- Holds a thin ABS shell at a fixed distance from a steel rail. Four per trolley, 800 a year.
- Datum: the rail's front face, on the screw's axis.
- Rail end: one M5 screw comes through the rail from behind and enters this part by 9 mm. It is undone for service.
- Shell end: the shell's inner face crosses the axis 91.6 mm ahead. It leans 7.5° sideways there. No screw may show outside. A pocket up to 1 mm deep may be cut in the shell to place the part.
- The lean must match the shell when the part is fitted, without measuring.
- Load: 50 N sideways at the shell.

The part is ABS, because solvent cement then welds it to the ABS shell.

It is cut from 15 × 20 mm flat bar. A round rod could be cemented in at any angle, but a rectangular bar fits its pocket only square, so its 7.5° mitre lies on the shell without measuring. Given half a turn about its length, the same piece suits the other side; the wrong way round, it rocks.

The length on the axis is 92.3 mm. That reaches 0.8 mm into the shell, less 0.1 mm for cement.

Fifty newtons at that length make 4.6 N·m. Across the 15 mm side (Z = 690 mm³) this is 7 MPa, far below the 40 MPa or so that ABS stands.

A thread cut in ABS would wear with service, so a 6 mm hole, 13 mm deep, takes a heat-set M5 insert.

The model, in FreeCAD:

```python
"""Front boss."""

import math
import FreeCAD as App
import Part
from FreeCAD import Vector

WALL = 3  # the shells' mean wall
SEAM = 0.1  # bond line between shells
CROWN_R, BULGE_R = 183, 400
TUBE = 20
POST_Y = 75
FRONT_BOSS_X = 52
BOSS_BAR = (15, 20, 3)
BOSS_SOCKET = 0.8
INSERTS, INSERT_DEEP = {4: (5, 6), 5: (6, 10)}, 13  # hole, length


def cos(degrees):
    return math.cos(math.radians(degrees))


def tan(degrees):
    return math.tan(math.radians(degrees))


BOSS_MITRE = math.degrees(math.asin(FRONT_BOSS_X / (BULGE_R - WALL)))
BELLY_Y = CROWN_R - BULGE_R + (BULGE_R - WALL) * cos(BOSS_MITRE) + BOSS_SOCKET / cos(BOSS_MITRE)  # the floor of a socket in the belly
length = round(BELLY_Y - SEAM - POST_Y - TUBE / 2, 1)

width, depth, corner_r = BOSS_BAR
x, y = width / 2, depth / 2
rise = x * tan(BOSS_MITRE)

profile = Part.makePolygon([
    Vector(-x, -y, 0),
    Vector(x, -y, 0),
    Vector(x, -y, -length + rise),
    Vector(-x, -y, -length - rise),
    Vector(-x, -y, 0),
])
bar = Part.Face(profile).extrude(Vector(0, depth, 0))
bar = bar.makeFillet(corner_r, [e for e in bar.Edges if e.Length > length / 2])
hole = Part.makeCylinder(INSERTS[5][0] / 2, INSERT_DEEP, Vector(0, 0, -INSERT_DEEP))

result = bar.cut(hole)
Part.show(result)
```
